Needed: the main cooling surface of one tower in a twin-tower processor cooler, two towers each, 40,000 a year. A tower sheds up to 225 W into roughly 22 l/s of air, with about 40 Pa to drive it through both towers, one after the other.

Coordinates: x along the air from the cooler's centre, y across, z up from the processor's lid. The heat arrives in eight upright 6 mm heat pipes at (45, ±9), (39, ±20.5), (39, ±32) and (39, ±43.5). They can't stand more than about 180 °C in assembly. Fill z = 46.6 to 131.4; other fins continue below and above.

Keep clear of:
- the fan, which lifts straight out, inside x = 17;
- a driver, 11 mm across, that comes down at (53.5, ±26);
- a 9 mm bush at (33, 0), which reaches down to z = 126.6, and its rim, 13.5 mm across, which reaches down to z = 130.3.

The room ends at x = 67 and y = ±67. Mass at most 250 g a tower.

With 225 W a tower, area comes first. Fifty-three fins at 1.6 pitch fill the height exactly. Each is 42.5 deep and 120 wide with about 42 cm² a side, so the stack has 0.44 m², and 1.3 mm stays open for the air. In 0.3 mm aluminium 1050 the sheets weigh about 180 g; copper would take them to 600 g.

A progressive die stamps and stacks the fins, so all have one outline. That's why the 10 mm hole for the bush runs through every fin, though only the top few need it. Two notches from the outer edge to x = 47.5 leave the driver its way.

Collars reach the next fin and set the pitch. Their seats are 6.1 across, for 0.05 of solder, and a 4 mm keyhole end makes a duct for a paste needle. Paired flanges at the sides and the outer edge lock fin to fin. Nickel plating makes the aluminium solderable.

The part in CadQuery (millimetres):

```python
"""Main fins. Here z counts from the underside of the lowest fin, 46.6 above the processor's lid."""

import math

import cadquery as cq

PIPE_D = 6
PIPES = [(45, 9, 22, 143.5, 1), (39, 20.5, 23, 143.5, -1), (39, 32, 25, 145, 1), (39, 43.5, 27.5, 142.5, -1)]
SOLDER_GAP = 0.05
SEAT_D = PIPE_D + 2 * SOLDER_GAP
FIN_T = 0.3
FIN_PITCH = 1.6
MAIN_FINS = 53
OUT_X, IN_X, SIDE_Y, RECESS_X, BAY_X = 60, 17.5, 60, 57.5, 47.5
NOSE = [(RECESS_X, 7.5, 2), (OUT_X, 13.5, 2), (OUT_X, 19.5, 0.5), (BAY_X, 17, 4)]
SHOULDER = [(BAY_X, 34, 3), (OUT_X, 38.5, 1), (OUT_X, 47, 0.5), (RECESS_X, 48.5, 0.5), (OUT_X, 53, 1),
            (OUT_X, SIDE_Y, 0.5), (46.5, SIDE_Y, 0.5), (48.5, 55.5, 0.6), (41.5, SIDE_Y, 3), (36, SIDE_Y, 3)]
INNER_HOOK = [(29, 55.5, 0.6), (31, SIDE_Y, 0.5)]
LOCK_W, LOCK_GAP, SIDE_LOCKS = 7, 0.8, (24, 53.5)  # two flanges a lock; the fin die folds the hook between them, drawn as a gap
PASTE_D, PASTE_IN = 4, 0.4  # each collar is a keyhole: a needle lays solder paste down its small end, which is wide enough to draw the collar round
ANCHOR_X = 33
TAIL_HOLE = 10


def both_sides(corners):
    """A whole outline from its half at +y."""
    return [(x, -y, r) for x, y, r in reversed(corners)] + corners


def pipe_holes(pipes):
    return [(x, side * y) for x, y, *_ in pipes for side in (1, -1)]


def rounded(corners):
    """The outline through corners (x, y, radius)."""
    arcs = []
    for i, (x, y, r) in enumerate(corners):
        corner = cq.Vector(x, y)
        back = (cq.Vector(*corners[i - 1][:2]) - corner).normalized()
        ahead = (cq.Vector(*corners[(i + 1) % len(corners)][:2]) - corner).normalized()
        half = back.getAngle(ahead) / 2
        start = corner + back * (r / math.tan(half))
        middle = corner + (back + ahead).normalized() * (r / math.sin(half) - r)
        end = corner + ahead * (r / math.tan(half))
        arcs.append([(p.x, p.y) for p in (start, middle, end)])

    outline = cq.Workplane("XY").moveTo(*arcs[-1][2])
    for start, middle, end in arcs:
        outline = outline.lineTo(*start).threePointArc(middle, end)
    return outline.close()


def lock(x, y, along):
    """The two flanges of a lock at (x, y), on an edge that runs along (dx, dy)."""
    return [[(x + along[0] * s * d / 2, y + along[1] * s * d / 2) for d in (LOCK_GAP, LOCK_W)] for s in (1, -1)]


NOSE_LOCK = lock(RECESS_X, 0, (0, 1))
ALL_LOCKS = NOSE_LOCK + [f for x in SIDE_LOCKS for y in (SIDE_Y, -SIDE_Y) for f in lock(x, y, (1, 0))]
FULL_FIN = both_sides(NOSE + SHOULDER + INNER_HOOK + [(IN_X, SIDE_Y, 0.5)])


def collars(pipes):
    return [(at, SEAT_D) for at in pipe_holes(pipes)]


def keyhole(at, d, wall=0):
    x, y = at
    paste = cq.Workplane("XY").center(x + PASTE_IN - d / 2, y).circle(PASTE_D / 2 + wall).extrude(FIN_PITCH)
    return cq.Workplane("XY").center(x, y).circle(d / 2 + wall).extrude(FIN_PITCH).union(paste)


MAIN_STACK = dict(outline=FULL_FIN, count=MAIN_FINS, flanges=ALL_LOCKS, holes=collars(PIPES), bare=[((ANCHOR_X, 0), TAIL_HOLE)])


def fin_stack(outline, count, flanges, holes, bare=()):
    """Zipped fins: flanges and collars reach the next fin, and those of the last one the next stack. Bare holes have no collar."""
    fin = rounded(outline).extrude(FIN_T)
    for (x0, y0), (x1, y1) in flanges:
        flange = (
            cq.Workplane("XY")
            .center((x0 + x1) / 2, (y0 + y1) / 2)
            .rect(abs(x1 - x0) or 2 * FIN_T, abs(y1 - y0) or 2 * FIN_T)
            .extrude(FIN_PITCH)
        )
        fin = fin.union(flange)
    for at, d in holes:
        fin = fin.union(keyhole(at, d, FIN_T))
    fin = fin.intersect(rounded(outline).extrude(FIN_PITCH))
    for at, d in holes:
        fin = fin.cut(keyhole(at, d))
    for at, d in bare:
        fin = fin.cut(cq.Workplane("XY").center(*at).circle(d / 2).extrude(FIN_PITCH))

    blank = fin.solids().val()
    fins = [blank.moved(cq.Location(cq.Vector(0, 0, i * FIN_PITCH))) for i in range(count)]
    return cq.Workplane(obj=fins[0].fuse(*fins[1:], glue=True).clean())


result = fin_stack(**MAIN_STACK)
```
